- Moving iron of a relay: swings 2.8° when the coil pulls it, and carries the moving contacts.
- All lengths run from the yoke's edge on which it rocks; "ahead" is toward the core.
- Yoke: 1.9 mm thick, ahead of the edge. Two horns, 6.0 to 8.4 mm from the centre line and 1.25 mm high, must locate this part.
- Core: head 8.6 mm across, centred 12.9 mm ahead.
- Residual shim: 0.2 mm bronze foil on the side toward the core, held by the carrier's rivets; it keeps this part from sticking to the core.
- Contact carrier: held by two 2 mm rivets, 8.9 mm ahead and 5 mm either side. An insulating plate lies between it and this part, flat on the side away from the core; the horns must not touch it.
- Return spring: hooks on 3.7 mm behind the edge and pulls 4 N toward the yoke.
- Live contacts begin 23.9 mm ahead; stay 3 mm clear.
- Closed, it must pass 20 µWb into the yoke: the core then pulls 2.8 N, which holds the spring and presses two contacts, 26.6 mm ahead, with 0.4 N each.
- 500,000 are needed a year.

A flat plate does the whole job, so it is blanked and pierced in one stroke from DC01 steel, then nickel plated.

It is 1.52 mm thick, which keeps the 1.25 mm horns below the insulating plate. It is 20 mm wide and reaches 19.4 mm ahead, so it covers the core's head fully and stays 4.5 mm from the live contacts.

Two side notches fit round the horns. They leave 0.25 mm at the sides and 0.15 to 0.25 mm lengthwise: free to rock, but unable to wander. The neck between them is the narrowest iron, 11.5 × 1.52 = 17.5 mm². At 20 µWb it carries 1.14 T, well below saturation, so thicker sheet isn't needed.

Behind the edge a narrow tail takes the spring. A rounded vee in each side leaves 2.0 mm of width at 3.7 mm, so the hook centres itself and keeps its lever. The rivet holes are 2.1 mm.

The part in FreeCAD (millimetres):

```python
"""Armature. It rocks on the yoke's edge at x = HINGE_X; ahead is toward -x, and z = 0 is the face toward the core."""

import math

import FreeCAD as App
import Part
from FreeCAD import Vector

SIDES = (1, -1)
YOKE_T = 1.9
ARM_W = 20
HINGE_X = 40.9
HORN_Y = 6
TAB_W = 3.6
TAB_X = 47.4
SPRING_X = 44.6
ARM_T, ARM_X = 1.52, 21.5
RIVET_X = 32
RIVET_Y = 5
RIVET_D = 2
RIVETS = [(RIVET_X, side * RIVET_Y) for side in SIDES]
RIVET_HOLE = RIVET_D + 0.1
ANCHOR = [(SPRING_X - 1, TAB_W / 2, 0.3), (SPRING_X, TAB_W / 2 - 1, 0.5), (SPRING_X + 1, TAB_W / 2, 0.3),
          (TAB_X, TAB_W / 2, 0.6)]  # the vee centres the hook
NOTCH_X0, NOTCH_X1 = HINGE_X - YOKE_T - 0.25, HINGE_X + 0.15
ARMATURE = [(ARM_X, ARM_W / 2, 3), (NOTCH_X0, ARM_W / 2, 0.8), (NOTCH_X0, HORN_Y - 0.25, 0.2),
            (NOTCH_X1, HORN_Y - 0.25, 0.2), (NOTCH_X1, HORN_Y + 1.8, 0.5), (NOTCH_X1 + 1.6, HORN_Y + 1.8, 0.8),
            (NOTCH_X1 + 1.6, TAB_W / 2, 0.6), *ANCHOR]


def whole(half):
    return [*half, *[(x, -y, r) for x, y, r in reversed(half)]]


def outline(half):
    """A symmetric face with rounded corners."""
    corners = [(Vector(x, y, 0), r) for x, y, r in reversed(whole(half))]
    arcs = []
    for i, (p, r) in enumerate(corners):
        u = (corners[i - 1][0] - p).normalize()
        v = (corners[(i + 1) % len(corners)][0] - p).normalize()
        angle = u.getAngle(v) / 2
        setback = r / math.tan(angle)
        middle = (u + v).normalize() * (r / math.sin(angle) - r)
        arcs.append((p + u * setback, p + middle, p + v * setback))

    edges = []
    for i, (start, middle, end) in enumerate(arcs):
        edges.append(Part.LineSegment(arcs[i - 1][2], start).toShape())
        edges.append(Part.Arc(start, middle, end).toShape())
    return Part.Face(Part.Wire(edges))


armature = outline(ARMATURE).extrude(Vector(0, 0, ARM_T))
for x, y in RIVETS:
    armature = armature.cut(Part.makeCylinder(RIVET_HOLE / 2, ARM_T, Vector(x, y, 0)))

result = armature
Part.show(result)
```
